- The floor on which the wooden frame of a small mechanism is glued, inside a hollowed block of pages.
- It drops into a bay 4 mm deep. From the block's spine edge (X) and tail edge (Y), the bay covers X 0 to 187 and Y 99 to 196. Its tail side steps in from Y 99 to Y 108 between X 77 and X 86.
- The motor's plate rests partly on this piece and partly on the paper beside the bay, so both must be level.
- At X 131, Y 128.5 an M3 socket screw stands head down in the rail above. Its head is 5.5 mm across, and it must be reached with a 2.5 mm key but not fall out.
- A 12 mm round post stands through the floor at X 168.15, Y 186.7.
- Quantity one per year, dry indoor use.

Level with the paper means 4 mm thick, the depth of the bay. Fibreboard comes in that thickness, stays flat and takes wood glue on one face and paper glue on the other, so I laser-cut the piece from 4 mm sheet.

The outline follows the bay with 0.5 mm of play, and 0.7 mm at the slanted step on the tail side. That lets the finished frame drop in without scraping the paper walls.

There are two holes. The one under the screw is 4 mm: wide enough for the 2.5 mm key, too narrow for the 5.5 mm head, so the screw is trapped once the rail is glued on. The other is 12.2 mm, for the 12 mm post.

The part in FreeCAD (millimetres):

```python
"""Base sheet."""

import FreeCAD as App
import Part
from FreeCAD import Vector

PAGE_H = 297
MID = PAGE_H / 2
GAP_Y0, GAP_Y1 = 99, 196  # here the cavity is open to the spine
CAVITY_X = 187
TABLE_Y = 108  # the paper floor under the lever ends here
STUD_D = 12
STUD_PLAY = 0.2
BASE_STEP = (77, 86)  # here its tail edge steps in, clear of the paper floor
BASE_PLAY = 0.5
BASE_T = 4
RAIL_W = 20
KEY_HOLE = 4
LEVER_X, LEVER_Y = 131, MID - RAIL_W
GRID = 2.54
LOGIC = {"at": (164, 179), "size": (34, 56), "holes": (12, 21)}
LOGIC_REGULATOR = (7, 2)
TAB_REACH = 16.66


def outline(points):
    """A face from one polygon."""
    corners = [Vector(x, y, 0) for x, y in points]
    return Part.Face(Part.makePolygon(corners + corners[:1]))


def hole_at(board, column, row):
    """Place of a hole of the 2.54 grid, from the board's corner."""
    return tuple(size / 2 + (k - (count - 1) / 2) * GRID for size, count, k in zip(board["size"], board["holes"], (column, row)))


def tab_hole(board, hole, way):
    """The same for the hole in the tab of a TO-220 case, from its middle pin's hole and the way it lies."""
    x, y = hole_at(board, *hole)
    return Vector(x + way * TAB_REACH, y, 0)


LOGIC_STUD = tab_hole(LOGIC, LOGIC_REGULATOR, -1) + Vector(*LOGIC["at"], 0)


def base_bay(play=0):
    x0, x1, y0, y1 = play, CAVITY_X - play, GAP_Y0 + play, GAP_Y1 - play
    return [(x0, y0), (BASE_STEP[0] - play, y0), (BASE_STEP[1] - play, TABLE_Y + play), (x1, TABLE_Y + play), (x1, y1), (x0, y1)]


base = outline(base_bay(BASE_PLAY)).extrude(Vector(0, 0, BASE_T))
base = base.cut(Part.makeCylinder(KEY_HOLE / 2, BASE_T, Vector(LEVER_X, LEVER_Y, 0)))
base = base.cut(Part.makeCylinder((STUD_D + STUD_PLAY) / 2, BASE_T, LOGIC_STUD))

result = base
Part.show(result)
```
